Cover for the rear compartment of an inspection crawler. It holds the controls and the feet of a folding camera mast.

- Datum: robot's middle, x forward, y left, in mm.
- Frame below: x −166 to −110, 120 wide, open inside from x −160 to −117 and y ±51. Fixing points for M3 lie at x −151, −141 and −114, y ±55. Foam lies between.
- Stop button: 16 mm neck at (−128, −11).
- Rocker switch: needs 12.9 along x by 19.2 along y at (−128, 21). Its sprung arms catch under a panel 3 thick.
- Charge socket: 8 mm neck at (−128, −33).
- Two mast brackets stand on top, with M3 threads in their feet at x −155.5 and −149.5, y ±44.5. A push on the mast can pull one screw with 580 N.
- Dust, drips, bare hands.
- Yearly need: 20.

The rocker switch settles the thickness: its arms catch under a 3 mm panel. I therefore cut the lid from 3 mm 5052 sheet. The same thickness serves the mast brackets, whose screws sit 6.5 mm inboard of the frame's side walls, where the sheet carries the pull by itself.

The outline follows the frame at 56 × 120 mm, so the foam is covered to its edge. All openings are plain through-cuts that the laser makes in one pass: 16.2 mm for the button, 8.2 mm for the socket, 12.9 × 19.2 mm for the switch, and 3.4 mm for every M3 screw. The mast brackets are screwed from below, so those holes need no thread and no head shows on top.

The lid is tumbled, as bare hands work on it, and painted green.

The part in OpenSCAD (millimetres):

```openscad
// Rear lid.

$fn = 96;

CLEAR_3 = 3.4;
PLATE = 3;
BAR = 6;
HULL_IN = 52;
EDGE_Y = HULL_IN + BAR / 2;
DECK_Y = 60;
DECK_TAIL = -166;
REAR_X0 = DECK_TAIL;
REAR_X1 = -110;
REAR_X = (REAR_X0 + REAR_X1) / 2;
REAR_L = REAR_X1 - REAR_X0;
REAR_SCREWS_X = [-151, -141, -114];
STOP_AT = [-128, -11];
STOP_D = 16;
ROCKER_AT = [-128, 21];
ROCKER_HOLE = [12.9, 19.2];
JACK_AT = [-128, -33];
JACK_D = 8;
WASHER = 0.5;
MAST_PIVOT = [-161, 88];
MAST_Y = 41;
MAST_LUG_SCREWS = [5.5, 11.5];

REAR_HOLES = [for (x = REAR_SCREWS_X, s = [-1, 1]) [x, s * EDGE_Y]];
MAST_LUG_Y = MAST_Y + WASHER + BAR / 2;
MAST_LUG_HOLES = [for (x = MAST_LUG_SCREWS, s = [-1, 1]) [MAST_PIVOT[0] + x, s * MAST_LUG_Y]];

module round_holes(points, diameter) {
    for (p = points)
        translate(p) circle(d = diameter);
}

// Rectangle with round corners.
module rounded(size, radius) {
    offset(r = radius)
        square([size[0] - 2 * radius, size[1] - 2 * radius], center = true);
}

module rear_outline(hole = CLEAR_3) {
    difference() {
        translate([REAR_X, 0]) rounded([REAR_L, 2 * DECK_Y], 1);
        round_holes(REAR_HOLES, hole);
    }
}

linear_extrude(height = PLATE)
    difference() {
        rear_outline();
        round_holes(MAST_LUG_HOLES, CLEAR_3);
        round_holes([STOP_AT], STOP_D + 0.2);
        round_holes([JACK_AT], JACK_D + 0.2);
        translate(ROCKER_AT) square(ROCKER_HOLE, center = true);
    }
```
